Please design the turning part of a GL45 bottle cap. It screws onto the neck, presses a PTFE insert onto the glass rim, and lifts that insert off again, without ever turning it.

Take the insert's underside as zero, heights upward. The insert has a 42.2 mm flange up to 5.25 mm, a 39.8 mm body above it, and a 40.8 mm bead whose lower face is at 7.5 mm. It goes in from below. The cap thread is GL45: pitch 4 mm, major diameter 45.3 mm, minor 42.75 mm. The neck's thread starts at −2 mm and the bottle's shoulder at −20 mm.

Wet gloves close it with up to 3 N m, which gives 420 N of thrust. Stay within 70 mm across. Expect solvent drips and a 121 °C autoclave. Yearly need: 10,000.

At 10,000 a year a threaded mould pays, and PP stands the autoclave and the drips. A 2 mm lip with a 40.1 mm bore clears the insert's body by 0.15 mm a side and catches its bead by 0.35 mm. 420 N is 3.2 N/mm on a 0.6 mm arm: about 3 MPa of bending.

Tight, the skirt ends 18.25 mm below the insert's underside, short of the shoulder, after 2.8 turns. Above the thread the bore is 42.6 mm: wide enough for the flange, yet inside the thread's crests, so the mould's core can unscrew.

The grip band is 60.1 mm over 64 ribs, so 3 N m takes 50 N on each side. Solid, it would be 7 mm thick and sink; it is cored from below to 1.8 mm. Eight fins and the ribs also keep the collar from turning as the core unscrews. Outer faces have at least 0.5° of draft from the band's lower edge.

The part in FreeCAD (millimetres):

```python
"""Collar. A GL45 skirt with an inward lip, a ribbed grip band and fins.

Heights are from the skirt's edge; the insert's underside is at z = 18.25 when the cap is tight.
"""

import math

import FreeCAD as App
import Part
from FreeCAD import Vector

DRAFT = 0.6  # degrees; threads and short bores that fit have none
SLOPE = math.tan(math.radians(DRAFT))
GL45_D = 45.3
GL45_FROM = 5
GL45_TO = 19.5
MOUTH_D = 46.4  # lead-in for the bottle's neck
SKIRT_D, CROWN_D, COLLAR_H = 49.8, 48.4, 25.5
SEAT_D = 42.6  # the thread ends at this bore, which lies inside its crests, so that the mould's core can unscrew
LIP_D, LIP_Z = 40.1, 23.5  # the lip that draws the insert down
BAND_D, BAND_Z, BAND_TOP, BAND_RISE, BAND_BLEND = 59.2, 13.6, 19.2, 1.5, 2
BAND_WALL = 1.8  # the band is cored out from below
WEB_Z = BAND_TOP - BAND_WALL
ROOT_Z = BAND_TOP - 0.1  # fins and skirt ribs are thickest here, inside the band
RIBS, BAND_RIB_R, BAND_RIB_H, BAND_RIB_END = 64, 0.9, 0.45, 1
SKIRT_RIB_R, SKIRT_RIB_Z, SKIRT_RIB_END = 0.7, 3, 2
FINS, FIN_D, FIN_T, FIN_Z = 8, 56.8, 1.7, 4.2
BREAK = 0.2

ORIGIN, X_AXIS, Z_AXIS = Vector(0, 0, 0), Vector(1, 0, 0), Vector(0, 0, 1)


def tangent_arc(line, end):
    """An arc that carries on from the end of a line to a point."""
    start = line.EndPoint
    tangent = (start - line.StartPoint).normalize()
    half = (end - start).Length / 2
    chord = (end - start).normalize()
    middle = tangent + chord
    return Part.Arc(start, start + middle * (half / middle.dot(chord)), end)


def make_face(curves):
    """A face inside a closed chain of curves."""
    return Part.Face(Part.Wire([curve.toShape() for curve in curves]))


def polar(shape, count):
    """Copies of a shape, evenly spaced around z."""
    return [shape.rotated(ORIGIN, Z_AXIS, i * 360 / count) for i in range(count)]


def make_rib(radius, length, run_out):
    """A round rib along z, with draft, that runs out at its end."""
    # drawn on the -x side, which keeps the seam inside the wall
    foot, base, end = Vector(0, 0, 0), Vector(-radius, 0, 0), Vector(0, 0, length)
    flank = Part.LineSegment(base, Vector(-radius + (length - run_out) * SLOPE, 0, length - run_out))
    profile = make_face([Part.LineSegment(end, foot),
                         Part.LineSegment(foot, base),
                         flank,
                         tangent_arc(flank, end)])
    return profile.revolve(ORIGIN, Z_AXIS, 360)


def make_fins():
    """Eight blades through the band, rounded above it and running out into the skirt below."""
    tip, root = FIN_D / 2, CROWN_D / 2 - 0.7

    # one blade, thickest at ROOT_Z
    section = []
    for z in (ROOT_Z - WEB_Z, ROOT_Z, ROOT_Z + COLLAR_H - WEB_Z):
        section.append((FIN_T / 2 - abs(z - ROOT_Z) * SLOPE, z))
    points = [Vector(root - 1, y, z) for y, z in section]
    points += [Vector(root - 1, -y, z) for y, z in reversed(section)]
    blade = Part.Face(Part.makePolygon(points + points[:1])).extrude(Vector(tip - root + 2, 0, 0))

    # its outline, turned through one fin's share of the circle
    upper = Part.LineSegment(Vector(tip + 0.05, 0, ROOT_Z), Vector(tip, 0, BAND_TOP + BAND_RISE))
    lower = Part.LineSegment(Vector(tip + 0.05, 0, ROOT_Z), Vector(tip - 0.05, 0, BAND_Z - 1.6))
    root_top, root_bottom = Vector(root, 0, COLLAR_H - 0.05), Vector(root, 0, FIN_Z)
    run_out = Vector(SKIRT_D / 2 - 0.1, 0, FIN_Z)
    outline = make_face([upper,
                         tangent_arc(upper, root_top),
                         Part.LineSegment(root_top, root_bottom),
                         Part.LineSegment(root_bottom, run_out),
                         tangent_arc(lower, run_out),
                         lower])
    sector = outline.rotated(ORIGIN, Z_AXIS, -180 / FINS).revolve(ORIGIN, Z_AXIS, 360 / FINS)
    return polar(blade.common(sector), FINS)


def make_wall(rounds):
    """The wall, turned from a section with rounded corners."""
    corners = [Vector(x, 0, z) for x, z in rounds]
    curves, ends = [], []
    for i, (corner, radius) in enumerate(zip(corners, rounds.values())):
        if not radius:
            ends.append((corner, corner))
            continue
        before = (corners[i - 1] - corner).normalize()
        after = (corners[(i + 1) % len(corners)] - corner).normalize()
        half = before.getAngle(after) / 2
        reach = radius / math.tan(half)
        middle = corner + (before + after).normalize() * (radius / math.sin(half) - radius)
        ends.append((corner + before * reach, corner + after * reach))
        curves.append((i, Part.Arc(ends[-1][0], middle, ends[-1][1])))
    arcs = dict(curves)
    section = []
    for i, (start, end) in enumerate(ends):
        if i in arcs:
            section.append(arcs[i])
        section.append(Part.LineSegment(end, ends[(i + 1) % len(ends)][0]))
    return make_face(section).revolve(ORIGIN, Z_AXIS, 360)


band, rim, shoulder = BAND_D / 2, BAND_D / 2 - BAND_WALL, BAND_TOP + BAND_RISE
rounds = {(SKIRT_D / 2, 0): 0.4,  # each corner of the wall's section, with its radius
          (SKIRT_D / 2 + WEB_Z * SLOPE, WEB_Z + BAND_RISE): 0.5,
          (rim - 0.1, WEB_Z): 0.5,
          (rim, BAND_Z): 0,
          (band, BAND_Z): 0,
          (band - 0.1, BAND_TOP): 0.6,
          (CROWN_D / 2 + 0.1, shoulder): BAND_BLEND,
          (CROWN_D / 2, COLLAR_H): 0.5,
          (LIP_D / 2, COLLAR_H): 0,
          (LIP_D / 2, LIP_Z): BREAK,
          (SEAT_D / 2, LIP_Z): BREAK,
          (SEAT_D / 2 + 0.05, GL45_TO): 0,
          (GL45_D / 2, GL45_TO): 0,
          (GL45_D / 2, GL45_FROM): 0,
          (MOUTH_D / 2, 0): 0.3}
wall = make_wall(rounds)

band_rib = make_rib(BAND_RIB_R, BAND_TOP - BAND_Z - 0.1, BAND_RIB_END)
band_rib.translate(Vector(band + BAND_RIB_H - BAND_RIB_R, 0, BAND_Z))

skirt_rib = make_rib(SKIRT_RIB_R, ROOT_Z - SKIRT_RIB_Z, SKIRT_RIB_END)
skirt_rib = skirt_rib.rotated(ORIGIN, X_AXIS, 180)  # runs out downwards
skirt_rib.translate(Vector(SKIRT_D / 2, 0, ROOT_Z))

collar = wall.multiFuse(polar(band_rib, RIBS) + polar(skirt_rib, RIBS)).removeSplitter()
collar = collar.multiFuse(make_fins()).removeSplitter()

result = collar
Part.show(result)
```
